Design the spring that presses a stripped core, 1 to 4 mm², against a brass tongue in a plug terminal. It carries no current. There are five per plug: a million a year.

Take x from the plug's mouth and radii from its axis. The tongue is 3.6 mm wide and lies between radii 9.8 and 11.4, ending at x = 69. A groove in its inner face, x = 65.2 to 67.2, is 0.3 mm deep. The core lies along that inner face and comes from behind.

A lever's cam, 5.8 mm wide, works at x = 63. Folded, it stays outside radius 18.5; raised, it pushes in to 15.5 with about 80 N. The core then needs at least 2.5 mm of opening, and at least 30 N of grip once the lever is folded. The pocket runs from x = 41.5 to 67.5 and out to radius 21.2. In front of x = 47.5 it is 14.4 mm wide, but only between radii 11.1 and 19.5. It narrows to 6.3 at the rear, where its floor is at radius 4.3 and rises to 5.9 at the sides.

Grip on one side of the tongue needs support on the other, so I bend a closed loop from 0.7 mm strip. One leg rests on the outer face. The other turns down at the rear and has a 3.8 mm window round tongue and core, whose 1.8 mm bar does the pulling. The resting leg's narrow toe passes through the window and ends opposite the bar, so the tongue is squeezed and hardly bent.

Stainless 301 rolled to 1700 MPa suits a part that carries no current, and a progressive die with forming slides suits a million a year.

Raised, the cam moves the loop 2.9 mm. The moment peaks in the bow, so the strip is 14 mm wide there and 6 mm at the legs' ends: 80 N × 18.7 mm / (14 × 0.7² / 6) is about 1300 MPa. That is high, so life is to be tested, as is the grip, estimated at 38 N or more with the preset below. Inside bend radii are 2.8 mm, four thicknesses.

The program draws the spring as it sits on the tongue, with its bar on the groove's floor and its bow at 180°. Formed to that shape, the loop would have no preload: a 1 mm² core moves the bar 1.4 mm, which at about 7 N/mm gives some 10 N, and a 4 mm² core gets some 20 N, where 30 N is needed. So the die bends the bow to 168° only, and its last slide snaps the bar past the toe, which then holds it. Without the toe, the bar would stand 19 mm × sin 12°, or 4 mm, further out than drawn. That preset adds 4 mm × 7 N/mm = 28 N, so the two cores get some 38 N and 48 N. The lever's 80 N counts on it too. To slip the spring onto the tongue, a tool must squeeze the bar 1.6 mm in from the toe. It is then 4.3 mm in from where it would stand without the toe, so this takes some 30 N.

CAD program (FreeCAD, mm):

```python
"""Terminal spring. A loop that rests on the pin's tongue and pulls the wire against it with its window; it is widest where it bends most"""

import math

import FreeCAD as App
import Part
from FreeCAD import Vector

TONGUE_IN = 9.8
TONGUE_OUT = 11.4
KINK_DEPTH = 0.3
STRIP_T, BOW_W, LEG_W, BEND_R, BOW_X, TAPER_X, KNEE_X = 0.7, 14, 6, 2.8, 47.5, 60.5, 63.5
BOW_Z, BAR_Z, BAR_W, BAR_CORNER = TONGUE_OUT + STRIP_T + BEND_R, TONGUE_IN + KINK_DEPTH, 1.8, 1.4
TOE_X, TOE_END, TOE_W, EYE_W, EYE_ARC = 64.8, 67.3, 3.2, 3.8, 30  # the window runs EYE_ARC into the knee
POCKET_X = 67.5
POCKET_OUT = 21.2


def around_knee(radius, angle):
    """The point at this radius and angle about the knee's centre."""
    a = math.radians(angle)
    return Vector(KNEE_X + radius * math.cos(a), 0, BOW_Z + radius * math.sin(a))


def strip_side(radius):
    """One side of the bent strip, from the toe to the bar, with this radius in its bends."""
    toe = Vector(TOE_X, 0, BOW_Z - radius)
    bow_start = Vector(BOW_X, 0, BOW_Z - radius)
    bow_mid = Vector(BOW_X - radius, 0, BOW_Z)
    bow_end = Vector(BOW_X, 0, BOW_Z + radius)
    knee_start = Vector(KNEE_X, 0, BOW_Z + radius)
    knee_end = Vector(KNEE_X + radius, 0, BOW_Z)
    bar = Vector(KNEE_X + radius, 0, BAR_Z - BAR_W)
    return [
        Part.LineSegment(toe, bow_start).toShape(),
        Part.Arc(bow_start, bow_mid, bow_end).toShape(),
        Part.LineSegment(bow_end, knee_start).toShape(),
        Part.Arc(knee_start, around_knee(radius, 45), knee_end).toShape(),
        Part.LineSegment(knee_end, bar).toShape(),
    ]


def extrude_across(wire, width):
    """Extrude a side view to this width, centred on y = 0."""
    return Part.Face(wire).translated(Vector(0, -width / 2, 0)).extrude(Vector(0, width, 0))


# drawn as it sits on the tongue; the die bends the bow to 168 degrees only, which presets the bar by 4 mm
r = BEND_R + STRIP_T / 2
r_in, r_out = BEND_R, BEND_R + STRIP_T
bar_end = Part.makeLine(Vector(KNEE_X + r_out, 0, BAR_Z - BAR_W), Vector(KNEE_X + r_in, 0, BAR_Z - BAR_W))
toe_end = Part.makeLine(Vector(TOE_X, 0, BOW_Z - r_in), Vector(TOE_X, 0, BOW_Z - r_out))
profile = Part.Wire(strip_side(r_out) + [bar_end] + strip_side(r_in)[::-1] + [toe_end])
part = extrude_across(profile, BOW_W)

# both legs narrow away from the bow
corners = [(BOW_X, BOW_W / 2), (TAPER_X, LEG_W / 2), (POCKET_X, LEG_W / 2), (POCKET_X, BOW_W / 2)]
points = [Vector(x, y, 0) for x, y in corners]
side = Part.Face(Part.makePolygon(points + points[:1])).extrude(Vector(0, 0, POCKET_OUT))
part = part.cut(side).cut(side.mirror(Vector(0, 0, 0), Vector(0, 1, 0)))

bar_corners = [
    e for e in part.Edges
    if abs(e.CenterOfMass.z - (BAR_Z - BAR_W)) < 0.01 and abs(abs(e.CenterOfMass.y) - LEG_W / 2) < 0.01
]
part = part.makeChamfer(BAR_CORNER, bar_corners)

# window for tongue and wire
points = [
    around_knee(r + 1, EYE_ARC),
    around_knee(r - 1, EYE_ARC),
    Vector(KNEE_X + r - 1, 0, BAR_Z),
    Vector(KNEE_X + r + 1, 0, BAR_Z),
]
part = part.cut(extrude_across(Part.makePolygon(points + points[:1]), EYE_W))

toe = Part.makeBox(TOE_END - TOE_X, TOE_W, STRIP_T, Vector(TOE_X, -TOE_W / 2, TONGUE_OUT))
result = part.fuse(toe).removeSplitter()
Part.show(result)
```
